A robot's gripper gets its air and signals from a fitting on top of the forearm, and this is its housing. It stands on a milled flat, 62 mm long and 38 mm wide, over a 1 mm gasket. From the middle of the flat, with forward positive, an opening runs from −15 to 19 mm and is 24 mm wide; M3 threads lie at −18 and 25 mm, each 13.5 mm to both sides. The housing carries two bulkhead air unions for 4 mm tube and one eight-pin socket. All three have M8 × 0.75 threads with 9 mm tails, and their leads come up through the opening. The unions measure 12.6 mm over their corners, and the socket's flange is 13 × 18 mm. Hoses leave toward the gripper ahead and get tugged, in coolant mist. Yearly need: 300.

Hoses that leave straight up would kink on their way forward, so the roof falls toward the gripper at 27° and the three ports stand square to it. The two unions sit side by side, 15 mm apart, which leaves at least 2.4 mm between them. The socket follows 15 mm further down the slope.

The roof is 5 mm thick at the ports. That gives 5 / 0.75 = 6.7 turns of thread, six of them full.

The housing is 60 × 36 mm and 20 mm high. Its inner room, 25 mm wide, lies over the opening. The four screws stand ahead of it and behind it, where the metal is solid, and their heads bear 2.5 mm above the foot.

A356, sand-cast, forms slope, room and rounded edges in one piece without an expensive tool. Only the foot, the screw holes and the ports are machined.

The model, in CadQuery:

```python
"""Tool outlet."""

import math
import cadquery as cq

SIDES = (1, -1)
DRAFT = 1.1
STOCK = 2
CLEAR = {3: 3.4, 4: 4.5, 5: 5.5, 6: 6.6, 8: 9, 10: 11}
HEAD = {3: 5.5, 4: 7, 5: 8.5, 6: 10, 8: 13, 10: 16}
OUTLET_L = 60
OUTLET_W = 36
OUTLET_H = 20
OUTLET_SLOPE = 27

OUTLET_SCREWS = [(-OUTLET_L / 2 + 12, s * 13.5) for s in SIDES] + [(OUTLET_L / 2 - 5, s * 13.5) for s in SIDES]
UNION_D = 8


def centred(size, r):
    return cq.Sketch().rect(*size).vertices().fillet(r)


UNION_TAIL = 9
OUTLET_SEAT = 2.5
half, slope = OUTLET_L / 2, math.radians(OUTLET_SLOPE)
OUTLET_ROOF = cq.Plane(
    origin=(-6, 0, OUTLET_H),
    xDir=(math.cos(slope), 0, -math.sin(slope)),
    normal=(math.sin(slope), 0, math.cos(slope)),
)
OUTLET_PORTS = [(8, 7.5), (8, -7.5), (23, 0)]  # two air unions and the tool socket

ridge = (-6 - 4 * math.tan(slope / 2), OUTLET_H - 4)
crest = (ridge[0] + 4 * math.sin(slope), ridge[1] + 4 * math.cos(slope))
foot = (crest[0] + 60 * math.cos(slope), crest[1] - 60 * math.sin(slope))

skin = (
    cq.Workplane("XZ")
    .moveTo(-half, -20)
    .lineTo(-half, OUTLET_H - 11)
    .tangentArcPoint((11 - half, OUTLET_H), relative=False)
    .lineTo(ridge[0], OUTLET_H)
    .tangentArcPoint(crest, relative=False)
    .lineTo(*foot)
    .lineTo(foot[0], -20)
    .close()
    .extrude(OUTLET_W / 2 + 0.3, both=True)
    .faces("<Y or >Y")
    .edges()
    .fillet(3)
)
skin = skin.intersect(
    cq.Workplane("XY", origin=(0, 0, -1.5))
    .placeSketch(centred((OUTLET_L - 0.2, OUTLET_W), 3))
    .extrude(2 * OUTLET_H, taper=DRAFT)
)

room = (
    cq.Workplane("XY", origin=(3, 0, -2.5))
    .placeSketch(centred((32, 25), 4))
    .extrude(OUTLET_H - 2.5, taper=DRAFT)
    .cut(cq.Workplane(OUTLET_ROOF).workplane(offset=-5).center(15, 0).rect(90, 40).extrude(25))
)

housing = (
    skin.cut(room)
    .cut(cq.Workplane("XY").rect(2 * OUTLET_L, 2 * OUTLET_W).extrude(-(STOCK + 3)))
    .copyWorkplane(cq.Workplane("XY", origin=(0, 0, OUTLET_H)))
    .pushPoints(OUTLET_SCREWS)
    .cboreHole(CLEAR[3], HEAD[3] + 1, OUTLET_H - OUTLET_SEAT)
    .copyWorkplane(cq.Workplane(OUTLET_ROOF))
    .pushPoints(OUTLET_PORTS)
    .hole(UNION_D, UNION_TAIL - 1)
)

result = housing
```
